The fingers of our soft hand are flat at the tip, where three layers of polyethylene-faced cloth, 1.2 mm together, are heat-sealed. From the edge, the sealed zone is 10 mm deep on two of the digits and 11 mm on the third; it is 50 mm wide. Behind it the finger swells to about 44 mm across, with air at 1.3 bar in one or both chambers.

The air tries to peel the layers apart, with about 2.4 N per mm of width on each outer layer. Please give the tip something that takes this load if the seal peels, and covers the cut edge, which touches people and objects. It must be soft, must not pierce the layers, and must stay off the swelling part. One fits each digit: six a year.

A seal is weak in peel and strong in shear. A strip folded over the edge holds the two outer layers together from outside, so if the seal peels, the load becomes a pull along the strip and shear in its own welds. Two separate patches would leave the edge open.

The strip is the same sort of sheet, polyethylene weave with LDPE film, 0.4 mm thick, so it seals to the cloth. It is cut flat and bent hot through 180° over a form. The inside radius is 0.6 mm, half of the 1.2 mm stack, so it lies close on both faces.

It is 50 mm wide, as the tip is. Each leg is 9 mm long and ends 1 mm short of the shallower seal's inner edge, so it stays off the swelling part. On 9 mm of weld, 2.4 N/mm is 0.27 MPa of shear.

The part in CadQuery (millimetres):

```python
"""Tip fold. A strip folded over a digit's sealed tip."""

import cadquery as cq

WALL = 0.4
FINGER_SEAM = 4
FINGER_HALF = 22
TIP_FOLD = 9
LAYERS = 3 * WALL

width = 2 * (FINGER_HALF - 1 + FINGER_SEAM)
radius = LAYERS / 2
lift = radius + WALL

piece = (
    cq.Workplane("XZ")
    .moveTo(0, 0)
    .lineTo(TIP_FOLD, 0)
    .threePointArc((TIP_FOLD + lift, lift), (TIP_FOLD, 2 * lift))
    .lineTo(0, 2 * lift)
    .lineTo(0, lift + radius)
    .lineTo(TIP_FOLD, lift + radius)
    .threePointArc((TIP_FOLD + radius, lift), (TIP_FOLD, WALL))
    .lineTo(0, WALL)
    .close()
    .extrude(width / 2, both=True)
)

result = piece
```
